A cylinder straightens the left knee of an exoskeleton by pushing a 5 mm pin, held between two cheeks; this is the cheek nearer the leg. From the knee axis at the shank lever's outer face: the pin is 23.5 mm behind and 44.1 mm below; the rod end's ball, 8 mm wide, centres 10 mm inward, and its eye has 8 mm radius. The lever is 16 × 9 mm, 10 mm forward, with an M5 thread 43 mm below; the hinge plate ends 35 mm below and takes an M4 screw 3 mm behind and 28 mm below, in its inner face 16 mm inward. The other cheek lies on the lever's outer face and shares two 4 mm dowels, 4 mm behind, 41 and 54 mm below. As the knee bends, the thigh's hinge plate swings past the cheek, with its inner face 16.5 mm inward; the encoder holder on that face sweeps a radius of 15.2 mm about the knee axis. The rod's nose, 13 mm in diameter, passes between the cheeks. The rod pushes with up to 393 N; five are made a year.

The cheek has to pass inside the hinge, fill the space to the other cheek and leave the rod end free, which makes a stepped shape. It is printed in PA12, and the pin and dowel bores are reamed.

The plate is 7 mm thick. A boss of 8.5 mm diameter rises from it to within 0.25 mm of the ball, so the pin is held close to its load. Half the push, 196 N, bears on 5 × 9.75 mm, or 4 MPa.

In front of the rod end stands a solid spacer, from 10 mm behind the axis to the lever's rear flank. With the knee bent, most of the push goes through it straight into the lever and not through the screws. It clears the eye by 5.5 mm. The dowels are pressed into it, and they keep the two cheeks' pin bores in line.

A small boss, 1 mm high, meets the hinge plate under the M4 screw. The M5 screw's head sits in a bore 4.5 mm deep.

CAD program (CadQuery, mm):

```python
"""Left inner crank."""

import math
import cadquery as cq

CLEAR = {2: 2.4, 2.5: 2.9, 3: 3.4, 4: 4.5, 5: 5.5}
LEAD_IN = 0.3
PRINT_PLAY = 0.25  # a side
CRANK_R, CRANK_ANGLE = 50, 28
CRANK_PIN = (-CRANK_R * math.sin(math.radians(CRANK_ANGLE)), -CRANK_R * math.cos(math.radians(CRANK_ANGLE)))
ROD_Z = -10  # the cylinder's plane
BAR_X = 10
BAR_W = 16
SHANK_FACE = 0
SHANK_T = 9
SHANK_SEAT = SHANK_FACE - SHANK_T
DOWEL_D = 4
DOWEL_REAM = 8
DOWEL_DRILL = 10
DOWEL_PRESS = 3.97
LOWER_Z = (-16, SHANK_FACE)
LOWER_END = -35
CHEEK_OUT, CHEEK_IN = (SHANK_FACE, 8), (-24, -17)
CRANK_BACK = [(-25, -20, 13), (-20, -37, 18), (3, -1, 60), (17, -59, 1)]
CRANK_INNER = [(BAR_X + BAR_W / 2, LOWER_END - 1, 0), (3, LOWER_END - 1, 0), (-1, -21, 4), (-6, -10, -6), (-21, -10, 4), *CRANK_BACK]
CRANK_BLOCK_X = -10  # rear face of the spacer between the cheeks
CRANK_SCREW_LONG = (-3, -28)
CRANK_SCREW_BACK = (BAR_X, -43)
CRANK_DOWELS = [(-4, -41), (-4, -54)]
CRANK_PIN_D = 5
BALL_W = 8


def tangents(circles):
    """The straight runs (from, to, heading) that join a row of circles; a run passes right of a positive one."""
    runs = []
    for (x0, y0, r0), (x1, y1, r1) in zip(circles, circles[1:]):
        way = math.atan2(y1 - y0, x1 - x0) - math.asin((r1 - r0) / math.hypot(x1 - x0, y1 - y0))
        s, c = math.sin(way), math.cos(way)
        runs.append(((x0 + r0 * s, y0 - r0 * c), (x1 + r1 * s, y1 - r1 * c), way))
    return runs


def wrap(before, after, r):
    """The angle through which a path turns round a circle between two runs."""
    return math.copysign(math.copysign(1, r) * (after[2] - before[2]) % math.tau, r)


def slab(circles, z0, z1):
    runs = tangents([*circles, circles[0]])
    shape = cq.Workplane("XY", origin=(0, 0, z0)).moveTo(*runs[0][0])
    for before, after, (x, y, r) in zip(runs, runs[1:] + runs[:1], circles[1:] + circles[:1]):
        shape = shape.lineTo(*before[1])
        if r:
            mid = before[2] + wrap(before, after, r) / 2
            shape = shape.threePointArc((x + r * math.sin(mid), y - r * math.cos(mid)), after[0])
    return shape.close().extrude(z1 - z0)


def block(xs, ys, zs):
    (x0, x1), (y0, y1), (z0, z1) = xs, ys, zs
    return cq.Workplane("XY", origin=(x0, y0, z0)).box(x1 - x0, y1 - y0, z1 - z0, centered=False)


def boss(at, d, length):
    return cq.Workplane("XY", origin=at).circle(d / 2).extrude(length)


def dowel_hole():
    """A reamed hole, with its lead-in and the drill's further depth and point."""
    ream, core, mouth = DOWEL_PRESS / 2, (DOWEL_D - 0.2) / 2, DOWEL_D / 2 + LEAD_IN
    point = core / math.tan(math.radians(118 / 2))
    return (
        cq.Workplane("XZ")
        .polyline([
            (0, 0),
            (mouth, 0),
            (ream, ream - mouth),
            (ream, -DOWEL_REAM),
            (core, -DOWEL_REAM),
            (core, -DOWEL_DRILL),
            (0, -DOWEL_DRILL - point),
        ])
        .close()
        .revolve(360, (0, 0, 0), (0, 1, 0))
    )


BACK_BORE = (10.5, 4.5)  # the inner cheek's counterbore
BALL_BOSS_D = 8.5


def make_right_inner_crank():
    rear, ball = BAR_X - BAR_W / 2, ROD_Z - BALL_W / 2 - PRINT_PLAY
    cheek = (
        slab(CRANK_INNER, CHEEK_IN[0], CHEEK_OUT[0])
        .faces("<Z").edges().chamfer(0.6)
        .cut(block((-50, CRANK_BLOCK_X), (-70, 0), (CHEEK_IN[1], SHANK_FACE)))  # room for the rod end
        .cut(block((-50, 30), (LOWER_END - 1, 0), (CHEEK_IN[1], SHANK_FACE)))  # room for the hinge
        .cut(block((rear, 30), (-70, 0), (SHANK_SEAT, SHANK_FACE)))  # the lever's seat: the rod's push goes into its flank
        .union(boss((*CRANK_SCREW_LONG, CHEEK_IN[1]), 9, LOWER_Z[0] - CHEEK_IN[1]))
        .union(boss((*CRANK_PIN, CHEEK_IN[1]), BALL_BOSS_D, ball - CHEEK_IN[1]).faces(">Z").edges().chamfer(LEAD_IN))
    )
    cheek = (
        cheek.copyWorkplane(cq.Workplane("XY", origin=(0, 0, ball)))
        .pushPoints([CRANK_PIN])
        .cskHole(CRANK_PIN_D, CRANK_PIN_D + 2 * LEAD_IN, 90)
    )
    for at, d in ((CRANK_SCREW_LONG, 4), (CRANK_SCREW_BACK, 5)):
        cheek = cheek.cut(boss((*at, CHEEK_IN[0] - 1), CLEAR[d], SHANK_FACE - CHEEK_IN[0] + 2))
    cheek = cheek.cut(boss((*CRANK_SCREW_BACK, CHEEK_IN[0]), *BACK_BORE))
    for at in CRANK_DOWELS:
        cheek = cheek.cut(dowel_hole().translate((*at, CHEEK_OUT[0])))
    return cheek


right = make_right_inner_crank()

result = right.mirror("YZ")
```
